A small servo motor in a robot's forearm tensions its own belt by sliding. Your part holds the motor and slides with it. Datum: the shaft's normal place on a machined pad, x along the slide and away from the driven pulley. The belt runs at 20° to the slide, toward -x and -y.

The motor hangs through a window in the pad, from x = -37.5 to 33.5 and y = -32.5 to 32.5. The pad itself starts at x = -51 and reaches from y = -37 to 35. The motor has a 50 mm pilot 3 mm high, and four M4 screws on a 70 mm circle, at 45°, which come from the motor's side through its 7 mm flange. M4 threads in the pad are at (-43, -12), (-43, 16), (39, -22) and (39, 22).

The motor must slide 6 mm toward -x to free the belt, and 2 mm toward +x to tighten it. A neighbouring part can come as near as x = 48. The motor's pulley starts 11 mm above the pad. The belt pulls with about 50 N at peak; the motor weighs 1.3 kg. 300 needed yearly.

This is a flat plate with slots, laser-cut from 5 mm S235, then drilled and tapped in a jig and zinc plated. With an M4 cap head on top it stands 9 mm above the pad, 2 mm under the pulley. The motor's M4 × 12 screws pass its 7 mm flange and end flush in the plate's threads.

A 50.4 mm hole centres the pilot. The four slots are 4.5 mm wide and give 8 mm of travel: 6 mm to slip the belt on, 2 mm to tension it. For that they sit 2 mm off the threads.

The window leaves hardly any pad above and below the motor, so the plate, which runs from x = -53 to 44, bears at its two ends. At the +x end a closed slot would have to reach past 47 mm. With 2 mm of outward travel it would hit the neighbour at 48. I cut the plate at 44 and leave those two slots open, which keeps 2 mm free.

The model, in CadQuery:

```python
"""J5 motor plate."""

import cadquery as cq

M4_CLEAR = 4.5

MOTOR_PLATE_T = 5
MOTOR_PILOT = 50
MOTOR_PCD = 70
MOTOR_M = 4
BELT_TAKE_UP = 2
BELT_SLACKEN = 6  # how far the motor slides in for the belt to be put on
J5_PLATE_SPOTS = [(-43, -12), (39, -22), (39, 22), (-43, 16)]
J5_PLATE = [(-53, -20), (-30, -32), (44, -32), (44, 32), (-34, 32), (-53, 24)]  # its slots at the +x end are open, to stay clear of the neighbouring part
J5_PLATE_CORNER_R = 4

# The middle of the way that a screw goes in its slot.
slot_centres = [(x - (BELT_TAKE_UP - BELT_SLACKEN) / 2, y) for x, y in J5_PLATE_SPOTS]

# A plate that centres the motor, and slides on its slots: in to let the belt over the pulley's flange, out to tension it.
result = (
    cq.Workplane("XY")
    .polyline(J5_PLATE)
    .close()
    .extrude(MOTOR_PLATE_T)
    .edges("|Z")
    .fillet(J5_PLATE_CORNER_R)
    .faces(">Z")
    .workplane(origin=(0, 0, 0))
    .hole(MOTOR_PILOT + 0.4)
    .pushPoints(slot_centres)
    .slot2D(BELT_SLACKEN + BELT_TAKE_UP + M4_CLEAR, M4_CLEAR)
    .cutThruAll()
    .polarArray(MOTOR_PCD / 2, 45, 360, 4)
    .hole(MOTOR_M)
)
```
